Job: with a twin 66 away and a folded plate between them, carry an oil coupling and its strainer behind a robot's hull.

Zero is the strainer's axis and the lower rear wall's outer face.
- The hull's profile, going up: upright wall to 107 below the axis, a ledge about 51 forward, then a slope that ends 23 below the axis.
- The folded plate's upright face, which holds the strainer, is at 139. Ahead of it lies the strainer, 62 across in the first 8 and up to 82 beyond; its lower part dips between the twins.
- Behind that face, the coupler reaches to 235 and needs guarding from knocks at its sides.
- The shore hose pulls there with 400 N in any direction.
- The folded plate's floor, under the strainer, is 56 below the axis. It runs forward to 84, then slopes down to the wall, which it meets 119 below the axis. The plate's top runs from the upright face back to 219, 34 above the axis.

The bracket is welded to 2 mm sheet, so it must spread its load. 160 a year.

The hose's pull acts far behind the hull, so the piece is a deep, flat arm that works in its own plane. It is laser cut from 3 mm 5052-H32 and welded to hull and folded plate.

Its foot follows the hull over wall, ledge and slope. The 400 N × 235 mm = 94 N m then enters the thin sheet along a line more than 140 long, and at its bends, where it is stiff.

The neck under the strainer is the weakest place, 35 high. At its front end a downward pull gives 400 × 148 / 2 = 30 N m per cheek, or 48 MPa on 612 mm³, leaving out the folded plate's help. Its top edge can't rise: it lies 28 below the axis and 33 to the side, so 43.3 away, and the strainer's radius is 41.

Behind the upright face the arm widens to 86 or more and shields most of the coupler. The inner corner at the neck has a radius of 8.

The part in OpenSCAD (millimetres):

```openscad
// Coupling cheek, in side view: x runs to the robot's rear, y up. The brief's zero lies at x = 946, y = 604.

$fn = 96;

THIN = 2;
PLATE_T = 3;
HULL_Z = 380;
LEVELS = [HULL_Z, 497, 509];  // floor, top of the walls, foot of the slopes
HULL_REAR = [944, 944, 893, 862];
DECK_LOW = 581.5;
TAIL_PATH = [for (i = [0:3]) [HULL_REAR[i], i < 3 ? LEVELS[i] : DECK_LOW - 0.8]];

GUARD_FRONT = 1085;
GUARD_REAR = 1165;
GUARD_LOW = 552;
GUARD_TOP = 638;
// the guard runs on under the strainer to the hull, and makes a channel with its cheeks that bears the shore hose's pull
NECK_Y = 1030;
NECK_LOW = 548;
NECK_TOP = 576;

function unit(v) = v / norm(v);
function xy(c) = [c[0], c[1]];

// The point a share of the way from a to b, moved to the left of that line.
function beside(a, b, share, shift) =
    let (d = b - a)
    a + d * share + unit([-d[1], d[0]]) * shift;

function on_tail(flat, share, shift = THIN) =
    beside(TAIL_PATH[flat], TAIL_PATH[flat + 1], share, -shift);

// The arc of radius r that rounds corner p between its neighbours a and b.
function arc(a, p, b, r) =
    let (
        ua = unit(a - p),
        ub = unit(b - p),
        half = acos(ua * ub) / 2,
        centre = p + unit(ua + ub) * r / sin(half),
        from = p + ua * r / tan(half) - centre,
        to = p + ub * r / tan(half) - centre,
        start = atan2(from[1], from[0]),
        sweep = (atan2(to[1], to[0]) - start + 540) % 360 - 180,
        steps = max(2, ceil(abs(sweep) * $fn / 360))
    )
    [for (i = [0:steps]) centre + r * [cos(start + sweep * i / steps), sin(start + sweep * i / steps)]];

// A flat shape through corners [u, v] or [u, v, radius].
module outline(corners) {
    n = len(corners);
    polygon([
        for (i = [0:n - 1])
            let (c = corners[i])
            each len(c) > 2
                ? arc(xy(corners[(i + n - 1) % n]), xy(c), xy(corners[(i + 1) % n]), c[2])
                : [c]
    ]);
}

foot = [for (s = [[0, 0.8], [0, 1], [1, 0], [1, 0.9], [2, 0.08], [2, 0.9]]) on_tail(s[0], s[1])];

linear_extrude(height = PLATE_T)
    outline(concat(foot, [
        [GUARD_FRONT, NECK_TOP, 8],
        [GUARD_FRONT, GUARD_TOP, 4],
        [GUARD_REAR, GUARD_TOP, 4],
        [GUARD_REAR, GUARD_LOW, 4],
        [GUARD_FRONT, NECK_LOW - 7, 60],
        [NECK_Y + 3, NECK_LOW - 7, 30]
    ]));
```
